Two lengthwise members join the bow and stern ends of a small underwater vehicle's frame and carry its pressure hull. Measure from the member's bow end.

- It fits between two 20 mm square cross bars whose facing sides are 532 mm apart. One M5 × 30 screw comes through each bar, on the member's centreline, under a 1.2 mm washer.
- On top, hull supports 20 mm wide are held by M4 screws at 85 and 425 mm.
- Underneath, a cover is held by M4 screws at 21, 266 and 511 mm.
- The supports and cover need some adjustment lengthwise.
- Each support puts up to 23 N on it when the vehicle is jerked.
- It is flooded with pool water.
- Two are needed a year.

The member needs M4 fixings on two faces that can move lengthwise, and a central thread in each end. A 20 mm slotted aluminium profile provides both: its 6.2 mm grooves take slot nuts anywhere along the top and bottom, and its core takes the M5 threads. A plain square tube would need drilled positions and end plugs.

The bar is sawn to 532 mm, which fills the gap between the cross bars. After a 1.2 mm washer and the 20 mm bar, an M5 × 30 screw reaches 8.8 mm into the end. I tap 14 mm, so the screw can't bottom.

No cross holes are drilled, so the grooves stay free from end to end and the nuts can slide in before the cross bars close them. The 6063 alloy is anodised against the pool water.

The model, in FreeCAD:

```python
"""Keel rail. It lies along z with its middle at z = 0, so the bow end is at z = -266."""

import math
import FreeCAD as App
import Part
from FreeCAD import Vector

PITCH = {2.5: 0.45, 3: 0.5, 4: 0.7, 5: 0.8, 6: 1, 10: 1.5, 12: 1, 22: 1.5}
PROFILE, PROFILE_R, SLOT, LIP, SLOT_ROOM, CORE, WEB = 20, 1, 6.2, 1.6, 11, 7.5, 1.5
END_THREAD = 14
UPRIGHT_Y = 276
KEEL_L = 2 * UPRIGHT_Y - PROFILE
SIDES = (1, -1)


def tap_drill(thread):
    return round(thread - PITCH[thread], 2)


def profile_outline():
    half, room, neck = PROFILE / 2, SLOT_ROOM / 2, WEB / math.sqrt(2)
    slot = [(SLOT / 2, half), (SLOT / 2, half - LIP), (room, half - LIP), (room, room + neck), (CORE / 2 - neck, CORE / 2)]
    side = [(half - PROFILE_R, half), *slot, *[(-x, y) for x, y in slot[::-1]], (PROFILE_R - half, half)]
    return [(x * c - y * s, x * s + y * c) for c, s in ((1, 0), (0, 1), (-1, 0), (0, -1)) for x, y in side]


length = KEEL_L

points = [Vector(x, y, -length / 2) for x, y in profile_outline()]
outline = Part.makePolygon(points + points[:1])
bar = Part.Face(outline).extrude(Vector(0, 0, length))
bar = bar.cut(Part.makeCylinder(tap_drill(5) / 2, length, Vector(0, 0, -length / 2)))
for s in SIDES:
    bar = bar.cut(Part.makeCylinder(2.5, END_THREAD, Vector(0, 0, s * length / 2), Vector(0, 0, -s)))

result = bar
Part.show(result)
```
